A small servo's electronics are closed from below by this cover, which also holds the circuit board in place and lets the lead out. With the datum at the centre of its underside, it meets a 20 x 40.5 mm aluminium band at z 3 and enters that band's 17.4 x 37.9 mm recess, which ends in a ledge at z 5.4; for its first 0.53 mm the recess is widened to 18.8 x 39.3 mm, for an O-ring of 0.7 mm cord that lies round the cover's lip and seals the joint; four 2 mm screws at x ±6.65, y ±17.8, each with a 2 x 0.6 mm sealing ring, pull 150 N with 4.6 x 1 mm heads that mustn't stand out below. Inside are a board with its underside at z 4.2 and front edge at y -4, a motor at y -9.5, 17 mm wide down to z 3.3 and with tags and wires down to z 1.5, and a flat lead of three 1.5 mm cores leaving at the +y end at z 1.85, in a rubber grommet with a neck about 6 mm wide; a foam pad of 15 x 5 x 4 mm, stuck to the cover at y 5 and squeezed to 2.9 mm, presses the board up against the ledge; dust and splashes must stay out of all 20,000 made a year.

Screw tension is what could spoil a thin plastic tray, so it gets a direct path. Above each head a post rises to z 5.4 and bears on the aluminium ledge. The head's seat, outside the 3 mm ring recess, then sees 150 / 9.5 mm² = 16 MPa, which PA6-GF30 carries. The corners are relieved by 1 mm, so the heads end flush.

The cover is injection moulded with a 1 mm floor. A lip 0.8 mm thick enters the recess with 0.15 mm of play a side. It stops for 8 mm beside the motor, because the lips stand 15.5 mm apart and the motor is 17 mm wide. At the -y end a plain lip would touch the motor, since its inner face and the motor's side would both lie at y -18.0. So that face is set back by 0.2 mm over its middle 5 mm, which leaves the lip 0.6 mm thick there.

Two of the posts and two stops keep the board from sliding. A cross rib ends 1.35 mm under the board and squeezes the 1.5 mm cores, so a tug on the lead doesn't reach the solder. The grommet fills a notch 5.6 mm wide.

CAD program (CadQuery, mm):

```python
"""Bottom cover."""

import math
import cadquery as cq

WIDTH, LENGTH, CORNER_R, WALL = 20, 40.5, 1.5, 1.2
BASE_TOP = 3
SLIP = 0.05
EDGE = 0.1
GROOVE_W = 0.7
RIM_W = 0.6
ROOM_W = WIDTH - 2 * (RIM_W + GROOVE_W)
ROOM_L = LENGTH - 2 * (RIM_W + GROOVE_W)
PLAY = 0.15
OUTPUT_Y = 10
SCREW_X, SCREW_Y, SCREW_CLEAR, SCREW_BOSS_R = 6.65, 17.8, 2.2, 2
CORNERS = [(sx * SCREW_X, sy * SCREW_Y) for sx in (-1, 1) for sy in (-1, 1)]
CASE_HEAD_H = 1
MOTOR_MESH = (0.3, 10, 50, 0.08)
OUTPUT_MESH = (0.5, 10, 32, 0.02)
MIDDLE_Y = OUTPUT_Y - OUTPUT_MESH[0] * (OUTPUT_MESH[1] + OUTPUT_MESH[2]) / 2
MOTOR_Y = MIDDLE_Y - MOTOR_MESH[0] * (MOTOR_MESH[1] + MOTOR_MESH[2]) / 2
RIB_T = 1
LEDGE_Z, REBATE_R = 5.4, 1.15
HEAD_SEAT, HEAD_RECESS_R = CASE_HEAD_H, 2.5
FLOOR_T, LIP_T, LIP_TOP, LIP_GAP, RING_SEAT_D, RING_SEAT_H = 1, 0.8, 4, 8, 3, 0.75
SET_BACK, SET_BACK_W = 0.2, 5  # of the lip's inner face at the -y end, to clear the motor
NOTCH_W, NOTCH_Z, CLAMP_Y, CLAMP_W, CLAMP_BITE = 5.6, 0.7, 11.4, 6, 0.15  # the grommet's notch, and a rib that clamps the lead to the board
BOARD_T = 1.2
BOARD_FRONT = -4
BOARD_Z = LEDGE_Z - BOARD_T
PAD_L = 5
PAD_Y = 5
PAD_Z = 1.3
LEAD_D = 1.5
ON_FLOOR = (True, True, False)


def level(z):
    return cq.Workplane("XY", origin=(0, 0, z))


def corner_blocks(radius, z, height):
    """The four corners of the case, each as far inward as that radius round its screw."""
    return (
        level(z)
        .pushPoints([(x + math.copysign(WALL, x), y + math.copysign(WALL, y)) for x, y in CORNERS])
        .rect(2 * (radius + WALL), 2 * (radius + WALL))
        .extrude(height)
        .edges("|Z")
        .fillet(radius)
    )


def inner_outline(inset, corner_r, z, height):
    """What fits the case's room with that much play, and passes the corners."""
    return (
        level(z)
        .rect(ROOM_W - 2 * inset, ROOM_L - 2 * inset)
        .extrude(height)
        .cut(corner_blocks(corner_r, z, height))
    )


def spigot(z, height):
    """The outline with which the cover enters the aluminium band; the joint's O-ring lies round it."""
    return (
        level(z)
        .rect(ROOM_W - 2 * PLAY, ROOM_L - 2 * PLAY)
        .extrude(height)
        .edges("|Z")
        .fillet(REBATE_R - PLAY)
    )


def screw_slots(z, height):
    """The case screws' ways through a spigot; the finger that each leaves holds the seal out in the corner."""
    return (
        level(z)
        .pushPoints([(x, y + math.copysign(WALL, y)) for x, y in CORNERS])
        .slot2D(2 * WALL + SCREW_CLEAR, SCREW_CLEAR, 90)
        .extrude(height)
    )


cover = (
    cq.Workplane("XY")
    .rect(WIDTH, LENGTH)
    .extrude(BASE_TOP)
    .edges("|Z")
    .fillet(CORNER_R)
    .faces("<Z")
    .edges()
    .chamfer(HEAD_SEAT)
)
# the corners are relieved for the screw heads
cover = cover.cut(corner_blocks(HEAD_RECESS_R, 0, HEAD_SEAT))
# a lip that enters the aluminium band and stays clear of the board; it stops beside the motor
cover = cover.union(spigot(BASE_TOP, LIP_TOP - BASE_TOP))
cover = cover.cut(
    cq.Workplane("XY", origin=(0, MOTOR_Y, BASE_TOP)).box(WIDTH, LIP_GAP, BOARD_Z, centered=ON_FLOOR)
)
# at the -y end it is thinner, where the motor comes nearest
cover = cover.cut(
    cq.Workplane("XY", origin=(0, PLAY + LIP_T - SET_BACK - ROOM_L / 2, BASE_TOP))
    .box(SET_BACK_W, LIP_T, BOARD_Z, centered=(True, False, False))
)
for z, corner_r in ((BASE_TOP, SCREW_BOSS_R), (HEAD_SEAT + LIP_T, RING_SEAT_D / 2 + LIP_T), (FLOOR_T, HEAD_RECESS_R + LIP_T)):
    cover = cover.cut(inner_outline(PLAY + LIP_T, corner_r, z, BOARD_Z))
# a post over each screw head bears on the aluminium band's ledge; the board lies between two of these and two stops
posts = spigot(LIP_TOP, LEDGE_Z - LIP_TOP).intersect(corner_blocks(SCREW_BOSS_R, LIP_TOP, LEDGE_Z - LIP_TOP))
stops = (
    level(LIP_TOP)
    .pushPoints([(side * (ROOM_W / 2 - PLAY - LIP_T / 2), BOARD_FRONT - PLAY - RIB_T / 2) for side in (-1, 1)])
    .rect(LIP_T, RIB_T)
    .extrude(LEDGE_Z - LIP_TOP)
)
cover = cover.union(posts).union(stops)
cover = cover.faces(">Z").edges().chamfer(EDGE)
cover = cover.cut(screw_slots(BASE_TOP, LEDGE_Z))
# screw holes; each ring seals on its screw's plain shank, and leaves the head a wide seat
cover = cover.cut(level(HEAD_SEAT).pushPoints(CORNERS).circle(SCREW_CLEAR / 2 - SLIP).extrude(BOARD_Z))
cover = cover.cut(level(HEAD_SEAT).pushPoints(CORNERS).circle(RING_SEAT_D / 2).extrude(RING_SEAT_H))
# the pad's seat, the grommet's notch and the lead's clamp
cover = cover.union(
    cq.Workplane("XY", origin=(0, PAD_Y, FLOOR_T)).box(ROOM_W, PAD_L, PAD_Z - FLOOR_T, centered=ON_FLOOR)
)
cover = cover.cut(
    cq.Workplane("XY", origin=(0, ROOM_L / 2 - PLAY - LIP_T, NOTCH_Z))
    .box(NOTCH_W, 2 * WALL, LIP_TOP, centered=(True, False, False))
)
cover = cover.union(
    cq.Workplane("XY", origin=(0, CLAMP_Y, FLOOR_T))
    .box(CLAMP_W, RIB_T, BOARD_Z - LEAD_D + CLAMP_BITE - FLOOR_T, centered=ON_FLOOR)
)

result = cover
```
